A toy robot's ear holds a push button that a toddler presses from the front. This part is the ear's front half; a rear half meets it at the seam. Datum is the button's axis at the seam, with distances inward toward the head. The button's face is Ø16.4 and passes through the front; its Ø18.2 flange rests 4.8 mm ahead of the seam and moves back 0.4. A switch board lies 1.5 behind the seam and is clamped there by a 2.2 mm screw from the rear, 11.8 inward. The head's wall, split on the same seam, crosses 13.6 inward, and its opening will follow the ear's outline. Inside the head a Ø4.1 socket, 23.5 inward and 1 up, opens 6.4 ahead of the seam. Two wires leave inward, 4 below the axis. A 90 N pull on the ear is shared by both halves. Quantity: 60,000 a year.

The ear has to hold in the head without a screw of its own, since the head closes round it. So the half shell runs on inward as a root that is taller than the waist in the head's wall, and a Ø4 peg on its front enters the head's socket. At 45 N for this half, the peg alone would see 45/12.6 = 3.6 MPa in shear.

It is moulded in ABS with a 1.5 mm wall, and the outer edge has a 3 mm radius for small hands. The round part is Ø23.4, which leaves room round the button's flange.

The front hole is Ø16.9: 0.25 mm beside the button, yet smaller than its flange, so the button can't come out. A Ø4.8 boss reaches 1.5 mm past the seam, and one screw clamps the board and both halves against it. A notch at the seam lets the wires out.

CAD program (CadQuery, mm):

```python
"""Right ear front. The origin is the robot's, not the button's: the button's axis lies at x = -74, z = 230 in the result, and the seam at y = 0.
The front is toward -y, the head toward +x, and z is up. The ear is drawn as the left one, at x = 74, and mirrored at the end."""

import math
import cadquery as cq

DRAFT, FINE = 1.0, 0.7  # degrees: usual, and on ribs and in bores
BOSS = 4.8
PILOT = 1.8  # at the mouth
PEG = 4
EAR_AT, EAR_R, EAR_Y, EAR_WALL, EAR_ROUND = (74, 230), 11.7, 6.3, 1.5, 3
EAR = [(*EAR_AT, EAR_R), (62.3, 249.3, -10), (50.3, 240.6, 3.6), (49.5, 222.8, 4.5)]  # corners: x, z, radius
EAR_SCREW, EAR_PEG = (62.2, 230), (50.5, 231)  # the peg holds the root in the head
EAR_BOARD_Y = 1.5
BUTTON = 16.4


def fore(y, at=(0, 0)):
    """The workplane square to y, with x to the right and z up."""
    return cq.Workplane("XZ", origin=(at[0], y, at[1]))


def polar(radius, degrees, about=(0, 0)):
    return about[0] + radius * math.cos(math.radians(degrees)), about[1] + radius * math.sin(math.radians(degrees))


def contour(circles, y, grow=0.0):
    """Lines and arcs anticlockwise round circles (u, v, r); a negative r is a hollow corner."""
    ring = [(u, v, r + grow) for u, v, r in circles]
    pairs = list(zip(ring, ring[1:] + ring[:1]))
    normals = [math.degrees(math.atan2(b[1] - a[1], b[0] - a[0]) - math.acos((a[2] - b[2]) / math.dist(a[:2], b[:2]))) for a, b in pairs]
    wire = fore(y).moveTo(*polar(ring[0][2], normals[-1], ring[0]))
    for k, (a, b) in enumerate(pairs):
        start, end = normals[k - 1], normals[k]
        turn = (end - start) % 360 if a[2] > 0 else -((start - end) % 360)
        wire = wire.threePointArc(polar(a[2], start + turn / 2, a), polar(a[2], end, a))
        wire = wire.lineTo(*polar(b[2], end, b))
    return wire.close().val()


def peg(at, d, a, b, draft=FINE):
    """A round of diameter d at level a, drawn forward to level b."""
    return fore(a, at).circle(d / 2).extrude(a - b, taper=draft)


def ear_pod(rounding, grow=0.0):
    """The front half of the left ear's outside, grown or shrunk."""
    depth = EAR_Y + grow
    narrowing = math.tan(math.radians(DRAFT)) * depth
    pod = cq.Solid.makeLoft([contour(EAR, 0, grow), contour(EAR, -depth, grow - narrowing)], True)
    return cq.Workplane(obj=pod).faces("<Y").edges().fillet(rounding)


ear_wire_way = cq.Workplane("YZ", origin=(41, 0, 226)).circle(1.6).extrude(8)

ear = (
    ear_pod(EAR_ROUND)
    .cut(ear_pod(0.7, -EAR_WALL))
    .union(peg(EAR_SCREW, BOSS, EAR_BOARD_Y, 0.7 - EAR_Y, -DRAFT))
    .union(peg(EAR_PEG, PEG, 0.5 - EAR_Y, -EAR_Y - 4))
    .cut(peg(EAR_AT, BUTTON + 0.5, 0.1 + EAR_WALL - EAR_Y, -EAR_Y - 1, 0))
    .cut(peg(EAR_SCREW, PILOT, EAR_BOARD_Y, -4.6))
    .cut(ear_wire_way)
)

result = ear.mirror("YZ")
```
